Behind the rear rotors, a drone's boom shrinks from its motor fairing to a slim tail cone. I need the fairing for that stretch, made in upper and lower halves, which comes to 160 halves a year.

Measure from the edge of the motor fairing, going aft along the axis of the 45 mm tube inside. The motor fairing has a radius of 40 mm at 0. The tail cone starts at 408 mm with a radius of 27 mm. A former reaches 10 mm aft of the fairing's edge, and a ring fills the last 12 mm before the cone; both will be made to fit your inside. The tube carries all the bending. The shell sees sun, rain and the rotors' wash, up to about 800 Pa.

With no structural load, a 1 mm ASA skin will do, vacuum-formed and trimmed square.

The main choice is to make upper and lower halves the same. The section is close to round and symmetrical from side to side, so one half turned over becomes the other. One plug then serves all 160 a year, and there is one spare to stock.

The radius falls from 40 mm to 29 mm in the first 135 mm, then eases to 27 mm to meet the cone. At the thin end the inside is 3.5 mm clear of the tube at crown and rims, and still 3.1 mm at the flanks, which the plug's 4° draft draws in a little. The shell has no openings. It is 407 mm long, which leaves a gap of 1 mm at the motor fairing, and both ends lie on the former and ring, where they are bonded.

CAD program (CadQuery, mm):

```python
"""Boom tail shell, drawn as the upper half.

x runs forward along the tube's axis, y to port, z up. The motor fairing's edge lies at x = -937, the shell's ends at -938 and -1345.
"""

import math
import cadquery as cq

THIN_SKIN = 1
EDGE_GLUE = 0.15
DRAFT, OVERRUN = 4, 14
BOOM_ROWS = [(-1345, 27, 27, 2), (-1200, 27, 27, 2), (-1070, 29, 29, 2), (-935, 40, 40, 2), (-810, 61, 61, 2),
             (-722, 69, 69, 2), (-640, 64, 64, 2), (-572, 55, 55, 2), (-395, 55, 55, 2), (-290, 55, 42, 3.5),
             (-190, 55, 43, 4), (0, 55, 44, 4), (100, 55, 46, 4), (190, 55, 54, 2.8), (290, 55, 55, 2), (470, 55, 55, 2),
             (600, 65, 65, 2), (722, 70, 70, 2), (815, 64, 64, 2)]
BOOM_TOP = tuple((x, r, EDGE_GLUE / 2, high, n) for x, r, high, n in BOOM_ROWS)
BOOM_TAIL = BOOM_ROWS[0][0]
TAIL_SHELL = (BOOM_TAIL, -938)


def blend(rows, x):
    """The sizes at x, on smooth curves through the rows that never overshoot them."""
    def rate(k, i):
        k = min(max(k, 0), len(rows) - 2)
        return (rows[k + 1][i] - rows[k][i]) / (rows[k + 1][0] - rows[k][0])

    def slope(k, i):
        before, after = rate(k - 1, i), rate(k, i)
        return 2 * before * after / (before + after) if before * after > 0 else 0

    k = min(max(sum(row[0] <= x for row in rows) - 1, 0), len(rows) - 2)
    a, b = rows[k], rows[k + 1]
    step = b[0] - a[0]
    t = (x - a[0]) / step
    return [a[i] + (b[i] - a[i]) * t * t * (3 - 2 * t) + step * t * (1 - t) * ((1 - t) * slope(k, i) - t * slope(k + 1, i))
            for i in range(1, len(a))]


def skin_point(rows, x, angle):
    """A point on a half body; angle runs from 0 at the port rim to 180 at the starboard rim."""
    half, rim, crown, n = blend(rows, x)
    across, up = math.cos(math.radians(angle)), math.sin(math.radians(angle))
    reach = (abs(across) ** n + max(up, 0) ** n) ** (-1 / n)
    lean = math.tan(math.radians(DRAFT)) * abs(crown - rim)
    return cq.Vector(x, (half - lean * reach * up * (1 - max(up, 0))) * reach * across, rim + (crown - rim) * reach * up)


def skin_normal(rows, x, angle):
    along = skin_point(rows, x + 0.1, angle) - skin_point(rows, x - 0.1, angle)
    around = skin_point(rows, x, angle + 0.1) - skin_point(rows, x, angle - 0.1)
    return around.cross(along).normalized() * math.copysign(1, rows[0][3] - rows[0][2])


def under_skin(rows, x, angle, depth):
    """The point of the section at x that lies so deep under the skin."""
    normal = skin_normal(rows, x, angle)
    return skin_point(rows, x, angle) - cq.Vector(0, normal.y, normal.z) * (depth / (1 - normal.x ** 2))


def stations(span, run_out):
    """Places of the loft's sections: evenly over a span of the body; and two past each end if it runs out."""
    count, past = round((span[1] - span[0]) / OVERRUN), 2 * run_out
    return [span[0] + (span[1] - span[0]) * k / count for k in range(-past, count + past + 1)]


def arch(rows, x, wall):
    """A section from rim to rim; inside a wall it runs on past both."""
    past = 10 if wall else 0
    return [under_skin(rows, x, angle, wall) for angle in range(-past, 181 + past, 10)]


def half_body(rows, wall, span):
    """The solid between rim and crown. With a wall: the room inside, which runs past the rim and both ends."""
    sections = []
    for x in stations(span, wall > 0):
        points = [(p.y, p.z) for p in arch(rows, x, wall)]
        section = cq.Workplane("YZ", origin=(x, 0, 0)).spline(points, parameters=list(range(len(points)))).close()
        sections.append(section.val())
    return cq.Workplane(obj=cq.Solid.makeLoft(sections))


result = half_body(BOOM_TOP, 0, TAIL_SHELL).cut(half_body(BOOM_TOP, THIN_SKIN, TAIL_SHELL))
```
